Camera mounts for drones clip onto two parallel rails, 10 mm in diameter and 60 mm apart; this is one of them. Measured fore and aft from the craft's middle, rubber grommets with a 9.5 mm bore hold it at 58 mm ahead and 58 mm behind. A sliding collar 16 mm long, bored 10.2 mm, carries half of a 10 N payload and moves between 80.5 and 105 mm ahead. Neither the collar nor the rail itself may work loose and drop off in flight. Mass matters, because the overhang is all in front. Two go into each craft, 4,000 a year.

The load is small. With the collar fully forward, 5 N acts 47 mm beyond the front grommet, which gives 235 N mm. A 10 mm tube with a 0.5 mm wall has a section modulus of 33.8 mm³, so the stress is 7 MPa. Phenolic tube takes that easily and weighs about 4 g, against 7.7 g for the same tube in aluminium.

The length is 190 mm, from 119 mm ahead of the middle to 71 mm behind. That leaves room beyond the collar and beyond the rear grommet for a stop at each end: a 2.2 mm hole across the tube, 4 mm from the end, for an M2 screw and nut. The rail is sawn, faced and chamfered 0.3 mm so that it pushes through the tight grommets, and the holes are drilled in a jig.

CAD program (CadQuery, mm):

```python
"""Rail. Drilled across for a stop screw at each end. z = 0 is its rear end, 71 mm behind the craft's middle, and +z points forward."""

import cadquery as cq

tube_chamfer = 0.3
rail_d = 10
rail_wall, rail_length = 0.5, 190
stop_inset, stop_hole = 4, 2.2  # a cross screw at each end keeps the collar on the rail and the rail in its grommets
rail_holes = (stop_inset, rail_length - stop_inset)


def round_tube(d, wall, length):
    return (
        cq.Workplane("XY")
        .circle(d / 2)
        .circle(d / 2 - wall)
        .extrude(length)
        .edges(cq.selectors.RadiusNthSelector(-1))
        .chamfer(tube_chamfer)
    )


stop_holes = (
    cq.Workplane("XZ")
    .pushPoints([(0, z) for z in rail_holes])
    .circle(stop_hole / 2)
    .extrude(rail_d, both=True)
)

rail = round_tube(rail_d, rail_wall, rail_length).cut(stop_holes)

result = rail
```
